The left wing of our drone ends in an open section, and I'd like a tip that closes it and cuts the losses there in slow cruise. Measure outward from the wing's end face, aft from its leading edge and up from its chord line.

The end face is a 3 mm plywood rib with a 194 mm chord, about 13% thick, under skins of 0.9 mm. The tip bonds to that rib and must continue the skins flush. A 16 mm spar tube stands out of the rib by about 2.5 mm, 58 mm aft and 6 mm up. The span limit leaves 265 mm outward.

The air load is about 10 N in a 3 g gust. It's the corner that people knock against doors, and it sits in the sun at 50 °C. 100 a year.

The shape curves two ways, so I print it in ASA, standing on its root; 100 a year doesn't pay for a mould with this much sweep and twist.

From the wing's section it grows 102 mm outward and 47 mm up, banking to 38°, while the leading edge rakes 196 mm aft and the chord shrinks to 42 mm. The load so fades out gradually instead of stopping at a blunt end.

It is hollow, with a 1.1 mm wall, because 10 N asks for little and mass at the tip costs most in roll. The hollow stops 86 mm out, and the last 16 mm are solid, since that is where it gets knocked. As the rake grows, the hollow also keeps further back from the nose, or the slanting wall would thin out there.

The root is closed by a 2 mm wall, which gives a full face to glue on the rib. A 17 mm hole in it clears the spar's end.

The model, in build123d:

```python
"""Left tip, in the aircraft's axes: x outward, y aft, z up. The wing's end face is at x = 1385, its leading edge at y = 6 and its chord line at z = 344."""

import functools
import math
from build123d import *

BOOM_Z = 350
WING_UPPER = ((0.018, 50), (0.09, 28), (0.35, 10), (1.1, 0), (None, -10))
WING_LOWER = ((0.016, 40), (0.09, 16), (0.25, 5), (1.1, 0), (None, -3.4))
WING_Z, WING_SKIN = 344, 0.9
TIP_X = 1385
TIP_LE = 6
TIP_CHORD = 194
TIP_ROWS = [(0, 0, 0, 0, TIP_CHORD), (22, 2, 9, 5, 190), (46, 9, 22, 18, 183), (68, 21, 33, 44, 166), (86, 34, 38, 90, 133), (97, 43, 38, 145, 89), (102, 47, 38, 196, 42)]  # out, up, bank, aft, chord
TIP_WALL, TIP_NOSE = 1.1, (0.2, 0.8, 2.5, 6)  # the tip's hollow keeps so much further from the nose as the rake grows
SPAR_TUBE = (16, 14)
SPAR_TIP_Y = 64
SPAR_Z = BOOM_Z


def polar(r, angle):
    return r * math.cos(math.radians(angle)), r * math.sin(math.radians(angle))


def tan(angle):
    return math.tan(math.radians(angle))


def at(origin, z_dir=(0, 0, 1), x_dir=None):
    return Plane(origin=origin, x_dir=x_dir, z_dir=z_dir).location


def foil_arcs(foil, chord):
    """Centre, radius and the two headings of each arc of one side. The last radius brings the straight run to the trailing edge."""
    y, z, was, arcs = 0, 0, 90, []
    for share, heading in foil:
        (c0, s0), (c1, s1) = polar(1, was), polar(1, heading)
        r = share * chord if share else ((y - chord) * s1 / c1 - z) / (c1 - c0 - (s0 - s1) * s1 / c1)
        arcs.append((Vector(y + r * s0, z - r * c0), r, was, heading))
        y, z, was = y + r * (s0 - s1), z + r * (c1 - c0), heading
    return arcs


def foil_height(foil, chord, y, out=0):
    for centre, r, _, heading in foil_arcs(foil, chord):
        if y <= centre.X + polar(r + out, heading + 90)[0]:
            return centre.Y + math.sqrt(max((r + out) ** 2 - (y - centre.X) ** 2, 0))
    return (y - chord) * tan(heading) + out / polar(1, heading)[0]


def foil_edges(foil, chord, side, out=0, short=0):
    """One side of a section from the nose aft, standing out from the core and ending short of the trailing edge."""
    edges = []
    for centre, r, was, heading in foil_arcs(foil, chord):
        points = [centre + Vector(*polar(r + out, a + 90)) for a in (was, (was + heading) / 2, heading)]
        edges.append(Edge.make_three_point_arc(*[(p.X, side * p.Y) for p in points]))
    return [*edges, Edge.make_line(edges[-1] @ 1, (chord - short, side * foil_height(foil, chord, chord - short, out)))]


def airfoil(upper, lower, chord, out=0, short=0):
    top, bottom = foil_edges(upper, chord, 1, out, short), foil_edges(lower, chord, -1, out, short)
    return Wire([*top, Edge.make_line(top[-1] @ 1, bottom[-1] @ 1), *bottom])


SKIN_SHORT = 2  # the skins end where the core is still a bond line thick


def tip_section(row, out, short):
    reach, up, bank, aft, chord = row
    c, s = polar(1, bank)
    return Plane((TIP_X + reach, TIP_LE + aft, WING_Z + up), (0, 1, 0), (c, 0, s)) * airfoil(WING_UPPER, WING_LOWER, chord, out, short)


@functools.cache
def make_left_tip():
    with BuildPart() as tip:
        add(Solid.make_loft([tip_section(row, WING_SKIN, SKIN_SHORT) for row in TIP_ROWS]))
        room = [(2, 0, 1, 0.6, TIP_CHORD - 0.6), *((*row[:3], row[3] + more, row[4] - 1.5 * more) for row, more in zip(TIP_ROWS[1:], TIP_NOSE))]
        add(Solid.make_loft([tip_section(row, WING_SKIN - TIP_WALL, 12) for row in room]), mode=Mode.SUBTRACT)
        with Locations(at((TIP_X, SPAR_TIP_Y, SPAR_Z), (1, 0, 0))):
            Cylinder(SPAR_TUBE[0] / 2 + 0.5, 10, mode=Mode.SUBTRACT)
    return tip.part


result = make_left_tip()
```
